A gripper's top plate is screwed to its body, and the joint has to keep out dust. One seal covers the half at +x; turned by 180 degrees, the same piece covers the other half.

Datum: centre of the joint, x along the gripper, mm.
- Gap: 2.5 high, outside a metal land that ends at x = 58.5 and y = ±25.7. Between the sensor grooves at x = ±7.25 the land runs out to y = ±30 and closes the joint itself.
- Outer edge of the joint: x = 64.5, y = ±30, with flats from (58, ±30) to (64.5, ±26.25).
- A jaw track, 34 wide, reaches x = 62.25 and must stay free.
- Sensor grooves, 5 wide at x = 7.25, cross the joint and must stay open.
- M6 screws pass at (52.7, ±24.5).
- Needed: 800 a year.

The seal has to fill a fixed 2.5 mm gap without lifting the plate off its metal land. Silicone sheet 3 mm thick is squeezed by 0.5 mm, or 17 per cent. Being flat, it is cut on a steel-rule die with no mould.

The outline follows the joint and stands 0.1 mm proud, so no groove is left at the seam to collect dust. Along the sides the strip is about 4 mm wide and starts at y = 26, just outside the land. Across the end only 1.9 mm remains, because the inner edge must stay outside the jaw track, squeezed as well as free. Cut just outside the track, at x = 62.35, the strip would be 2.25 mm wide and widen to 2.7 mm when squeezed; its inner edge would bulge at mid-height by up to 0.34 mm, to x = 62.01, which is 0.24 mm inside the track. So this edge lies at x = 62.7; the 1.9 mm strip bulges by up to 0.29 mm, to x = 62.41, and stays 0.16 mm clear.

The 6.6 mm screw clearances notch the strip's inner edge and leave 2.3 mm of rubber outside them. The band stops at x = 10.4, which is 0.65 mm short of the sensor groove, so a sensor can slide past. Squeezed, this end bulges too: it is 4.1 mm wide and swells by up to about 0.6 mm. Cut at the groove's near edge, x = 9.75, it would swell by that much into the groove, which must stay open. Behind the groove the metal land still closes the joint.

CAD program (build123d, mm):

```python
"""Red band. Dust gasket round one half of the top plate, drawn at its free thickness."""

import math
from build123d import *

BODY_L = 140
BODY_W = 60
SCALLOP_DEPTH = 6
SCALLOP_ANGLE = 30
SENSOR_X = 7.25
SENSOR_MOUTH = 5
PLATE_L = 129
BOLT_X = 52.7
BOLT_Y = 24.5
BOLT_M = 6
TRACK_L = 124.5
BAND_T, BAND_W, BAND_PROUD, BAND_R = 3, 4, 0.1, 3
TRACK_GAP, GROOVE_GAP = 0.45, 0.65  # room for the squeezed rubber to bulge
THREADS = {3: (0.5, 2.5, 3.4, 2.5), 5: (0.8, 4.2, 5.5, 4), 6: (1, 5, 6.6, 5), 8: (1.25, 6.8, 9, 6)}
BOLTS = [(x, y) for x in (-BOLT_X, 0, BOLT_X) for y in (-BOLT_Y, BOLT_Y)]


def tan(degrees):
    return math.tan(math.radians(degrees))


def plan(length):
    """Body or top plate from above, with the four corner flats."""
    x = BODY_L / 2 - SCALLOP_DEPTH / math.sin(math.radians(SCALLOP_ANGLE))
    y = BODY_W / 2 - (length / 2 - x) * tan(SCALLOP_ANGLE)
    half = [(x, -BODY_W / 2), (length / 2, -y), (length / 2, y), (x, BODY_W / 2)]
    with BuildSketch() as sketch:
        Polygon(*half, *[(-a, -b) for a, b in half], align=None)
    return sketch.sketch


def band_outline():
    with BuildSketch() as sketch:
        add(plan(PLATE_L))
        offset(amount=BAND_PROUD, kind=Kind.INTERSECTION)
        RectangleRounded(TRACK_L + 2 * TRACK_GAP, BODY_W - 2 * BAND_W, BAND_R, mode=Mode.SUBTRACT)
        with Locations((SENSOR_X + SENSOR_MOUTH / 2 + GROOVE_GAP, 0)):
            Rectangle(PLATE_L, 2 * BODY_W, align=(Align.MIN, Align.CENTER), mode=Mode.INTERSECT)
        with Locations(*BOLTS):
            Circle(THREADS[BOLT_M][2] / 2, mode=Mode.SUBTRACT)
    return sketch.sketch


with BuildPart() as band:
    extrude(band_outline(), amount=BAND_T, dir=(0, 0, 1))

result = band.part
```
